Three of these hold an apple while it is turned against a knife, so we need 300,000 a year. Each stands in a plain 4.0 mm through hole in a plated zinc hub 8.5 mm thick, parallel to the drive axis and 6.8 mm from it. It is put in from the back of the hub, and nothing may stand out there.

A hand pushes the apple on, and the core is later stripped off forwards. The drive can put 1.7 N m into the fruit, which is 83 N sideways on each prong, spread over the length that is in the flesh. It sits in fruit acid and gets rinsed, often without drying.

Acid and wet storage call for stainless steel, here 304, cut from hard-drawn wire. The knurl is rolled and the taper is centreless ground, which suits the quantity and leaves the root as hard as the wire. The shank is 3.9 mm, so it passes through the 4 mm hole. The 8.5 mm tail is knurled to 4.09 mm over most of its length and grips the zinc. Its end is flat, so the press pushes there and not on the point, and it finishes flush with the hub's back. Only the knurl holds the prong when an apple is pushed on.

It stands out 35 mm. With 83 N acting at half that length, the root sees 83 x 17.5 / 5.82 = 250 MPa. Annealed 304 would yield at that, so it relies on the strength of drawn wire.

The first 14 mm stay at full diameter, where the bending is greatest. The next 20 mm taper to 1.9 mm, so that it enters the flesh easily and the core slides off. A short ground point finishes it.

The model, in CadQuery:

```python
"""Prong."""

import cadquery as cq

KNURL = 0.09
STUB_L = 8.5
PRONG_D = 4
PRONG_L, PRONG_TAPER, PRONG_TIP = 35, 21, 1.9
PRONG_WIRE = PRONG_D - 0.1  # it passes through the hub from behind, and is pressed home on its flat tail
PRONG_TAIL = [(0, -STUB_L), ((PRONG_D + KNURL) / 2, -STUB_L), ((PRONG_D + KNURL) / 2, -1), (PRONG_WIRE / 2, -0.5)]
PRONG_POINT = [(PRONG_WIRE / 2, PRONG_L - PRONG_TAPER), (PRONG_TIP / 2, PRONG_L - 0.8), (PRONG_TIP / 4, PRONG_L)]

corners = [*PRONG_TAIL, *PRONG_POINT, (0, PRONG_L)]

result = cq.Workplane("XZ").polyline(corners).close().revolve(360, (0, 0, 0), (0, 1, 0))
```
